- The long cover over a wafer robot's forearm. It keeps particles from belt and idlers away from the wafer above, and comes off for belt adjustment with the wrist and blade in place.
- Datum: the elbow's axis and the ledge the lid lies on, x toward the wrist, whose axis is at x = 280 mm. The ledge's recess is 93 mm wide and round at the elbow.
- Pulley flanges and idlers turn inside and stand up to 0.95 mm above the ledge. They stay at least 9 mm inside the forearm's outer edge, except for two idlers that swing further out near the middle. The forearm is 96 mm wide.
- With the arm out, the wrist plate covers 44 mm round the wrist's axis. It moves 5.5 mm above the ledge.
- A short lid round the wrist starts at x = 228.15.
- M3 threads in the ledge at x = 0, 93.3 and 186.7, y = ±42.
- High vacuum, 80 °C bake; 150 a year.

The moving parts stand higher than the ledge, so a plain plate would rub. I mill the lid 3 mm thick from 6061 and take 1.5 mm out of its underside over the belt's room. That leaves 0.55 mm above the tallest flange. The relief bulges at both idlers, so the lid clears them wherever they stand once the belt is set.

The border keeps its full 3 mm, where the lid rests and where the six M3 screws are countersunk. The top stays flat and 2.5 mm below the wrist plate.

The lid is 92.4 mm wide, 0.3 mm inside the recess all round. It ends at x = 227.85, 52 mm short of the wrist's axis. The wrist plate covers only 44 mm there, so with the arm out the lid lifts straight up past it and bares both idlers.

The aluminium stays bare, because an anodised surface would give off gas in the chamber.

CAD program (FreeCAD, mm):

```python
"""Forearm lid."""

import math
import FreeCAD as App
import Part
from FreeCAD import Vector

CLEAR = {3: 3.4, 4: 4.5, 5: 5.5, 6: 6.6, 8: 9}
GT5 = {"pitch": 5, "back": 1.31}
LINK_L = 280
ELBOW_R = 48
ARM_WALL = 9
LID_RELIEF = 1.5
LID_T = 3
LID_RIM = 1.5
LID_GAP = 0.3
ARM_SCREW_EDGE = 6
LID_SCREWS = (0, 1 / 3, 2 / 3, 1)
FIXED_TEETH = 23
WRIST_TEETH = 46
FOREARM_BELT_TEETH = 148
JOINT_HUB_D = 56
LID_OPENING = JOINT_HUB_D + 1
LID_SEAM_X = LINK_L - ELBOW_R - 4  # with the arm out, the lid lifts off past the wrist plate and bares the idlers
IDLER_D = 32
IDLER_THROW = 3
IDLER_ROOM = 40


def polar(r, angle):
    return r * math.cos(math.radians(angle)), r * math.sin(math.radians(angle))


def drill(shape, points, top, d, depth):
    return shape.cut([Part.makeCylinder(d / 2, depth, Vector(x, y, top - depth)) for x, y in points])


def countersink(shape, points, top, m, depth):
    """For ISO 10642 heads."""
    shape = drill(shape, points, top, CLEAR[m], depth)
    return shape.cut([Part.makeCone(m / 2, 1.12 * m, 0.62 * m, Vector(x, y, top - 0.62 * m)) for x, y in points])


def pitch_r(form, teeth):
    return teeth * form["pitch"] / (2 * math.pi)


def belt_legs(wheels):
    """Anticlockwise round wheels (x, y, pitch radius; negative on the belt's back): heading and length of each span, and the wrap after it."""
    spans = []
    for (xa, ya, ra), (xb, yb, rb) in zip(wheels, wheels[1:] + wheels[:1]):
        apart = math.hypot(xb - xa, yb - ya)
        spans.append((math.atan2(yb - ya, xb - xa) + math.asin((ra - rb) / apart), math.sqrt(apart ** 2 - (ra - rb) ** 2), (xb, yb, rb)))
    return [(heading, span, wheel, abs(wheel[2]) * (math.copysign(1, wheel[2]) * (after[0] - heading) % math.tau))
            for (heading, span, wheel), after in zip(spans, spans[1:] + spans[:1])]


def taut(layout, form, teeth, slack, tight):
    """The wheels of layout(setting), at the setting between slack and tight that takes up a belt of so many teeth."""
    for _ in range(40):
        setting = (slack + tight) / 2
        if sum(span + wrap for _, span, _, wrap in belt_legs(layout(setting))) < teeth * form["pitch"]:
            slack = setting
        else:
            tight = setting
    return layout(setting)


def taper(root_r):
    """Angle by which a link's side leans from its middle line."""
    return math.degrees(math.asin((root_r - ELBOW_R) / LINK_L))


def arm_wheels(root_teeth, tip_teeth, belt_teeth):
    """Root pulley, idler, tip pulley, idler."""
    def layout(y):
        idler = -IDLER_D / 2 - GT5["back"]
        return [(0, 0, pitch_r(GT5, root_teeth)), (LINK_L / 2, -y, idler), (LINK_L, 0, pitch_r(GT5, tip_teeth)), (LINK_L / 2, y, idler)]
    return taut(layout, GT5, belt_teeth, pitch_r(GT5, root_teeth + tip_teeth) / 2 + IDLER_D / 2, IDLER_D / 2)


FOREARM_WHEELS = arm_wheels(FIXED_TEETH, WRIST_TEETH, FOREARM_BELT_TEETH)
FOREARM_IDLERS = [wheel[:2] for wheel in FOREARM_WHEELS[1::2]]


def arm_outline(root_r, inset=0):
    """A link seen from above: round about both joints, with straight sides."""
    side = 90 - taper(root_r)
    (xa, ya), (xb, yb) = polar(root_r - inset, side), polar(ELBOW_R - inset, side)
    root_left, root_right = Vector(xa, ya, 0), Vector(xa, -ya, 0)
    tip_left, tip_right = Vector(LINK_L + xb, yb, 0), Vector(LINK_L + xb, -yb, 0)
    return Part.Face(Part.Wire([
        Part.Arc(root_left, Vector(inset - root_r, 0, 0), root_right).toShape(),
        Part.makeLine(root_right, tip_right),
        Part.Arc(tip_right, Vector(LINK_L + ELBOW_R - inset, 0, 0), tip_left).toShape(),
        Part.makeLine(tip_left, root_left),
    ]))


def wall_screws(root_r, shares):
    points = []
    for share in shares:
        x, y = polar(root_r + share * (ELBOW_R - root_r) - ARM_SCREW_EDGE, 90 - taper(root_r))
        points += [(share * LINK_L + x, -y), (share * LINK_L + x, y)]
    return points


def idler_pivots(idlers):
    return [(x - IDLER_THROW, y) for x, y in idlers]


def belt_room(root_r, idlers, depth):
    """Inside a link's walls, with room for the idlers to swing."""
    room = arm_outline(root_r, ARM_WALL).extrude(Vector(0, 0, depth))
    swings = [Part.makeCylinder(IDLER_ROOM / 2, depth, Vector(x, y, 0)) for x, y in idler_pivots(idlers)]
    return room.multiFuse(swings).removeSplitter()


root_r = ELBOW_R
relief = belt_room(root_r, FOREARM_IDLERS, LID_RELIEF)

lid = arm_outline(root_r, LID_RIM + LID_GAP).extrude(Vector(0, 0, LID_T))
lid = lid.cut(relief)
lid = drill(lid, [(LINK_L, 0)], LID_T, LID_OPENING, LID_T)
lid = countersink(lid, wall_screws(root_r, LID_SCREWS), LID_T, 3, LID_T)
beyond_seam = Part.makeBox(LINK_L, 4 * ELBOW_R, LID_T + 2, Vector(LID_SEAM_X - LID_GAP / 2, -2 * ELBOW_R, -1))
lid = lid.cut(beyond_seam).removeSplitter()

result = lid
Part.show(result)
```
